The exit window of a laser scanner, 120 mm across and 4 thick, has to be held and sealed against dust, and one person must be able to take it out by hand from below, in one piece, without touching the glass. Measured from the scanner block's underside, the block has a recess 124.2 mm wide and 5.6 deep above, and six M3 threads on a 131 mm circle. Below, a 15 mm plate with a 144 mm hole, concentric with the recess, surrounds the space. The seal is an O-ring of 116 x 2 mm on top of the window. The scanned beam needs a clear way 100 mm wide at the block's underside, opening to 128 mm at 25 mm below it. Sixty a year are needed.

The window must come down with its holder, so the ring is a cell rather than a flat clamp. A cup 5.2 mm high rises into the recess. Its 120.4 mm bore leaves 0.2 mm around the glass for a bed of silicone, and the window rests on a ledge 5 mm wide. Above the glass, 1.6 mm remains for the 2 mm O-ring, a squeeze of 20%. The cup stops 0.4 mm short of the recess floor, so the flange seats first.

The 6 mm flange takes six M3 screws. Its opening flares from 110 to 116 mm to follow the beam. From it a skirt 2.5 mm thick reaches 25 mm below the block, 10 mm past the plate, where fingers can hold it. Its 138 mm bore clears both the beam and the screw heads, and its 143 mm outside passes the plate's hole with 0.5 mm all round.

It is turned from 6061 tube, which wastes far less than solid bar, and anodised.

CAD program (CadQuery, mm):

```python
"""Window ring. A cell: window and seal lie in its cup and come down with it; the skirt is its grip."""

import cadquery as cq

CLEAR = {3: 3.4, 4: 4.5, 5: 5.5, 6: 6.6, 8: 9}
LEAD_IN = 0.4
CAVITY_D = 110
WINDOW_POCKET = 120.4
RING_D, RING_T, RING_FLARE, RING_PCD, RING_CUP, RING_SKIRT = 143, 6, 116, 131, (124, 5.2), (138, 19)

window_pocket = cq.Workplane("XY").circle(WINDOW_POCKET / 2).extrude(RING_CUP[1])
flare = cq.Workplane(obj=cq.Solid.makeCone(RING_FLARE / 2, CAVITY_D / 2, RING_T, pnt=cq.Vector(0, 0, -RING_T)))
skirt = cq.Workplane("XY", origin=(0, 0, -RING_T)).circle(RING_SKIRT[0] / 2).extrude(-RING_SKIRT[1])
ring_holes = (
    cq.Workplane("XY")
    .polarArray(RING_PCD / 2, 30, 360, 6)
    .circle(CLEAR[3] / 2)
    .extrude(-RING_T)
)

ring = (
    cq.Workplane("XY")
    .circle(RING_D / 2)
    .extrude(-(RING_T + RING_SKIRT[1]))
    .union(cq.Workplane("XY").circle(RING_CUP[0] / 2).extrude(RING_CUP[1]))
    .edges("<Z or >Z")
    .chamfer(LEAD_IN)
    .cut(window_pocket)
    .cut(flare)
    .cut(skirt)
    .cut(ring_holes)
)

result = ring
```
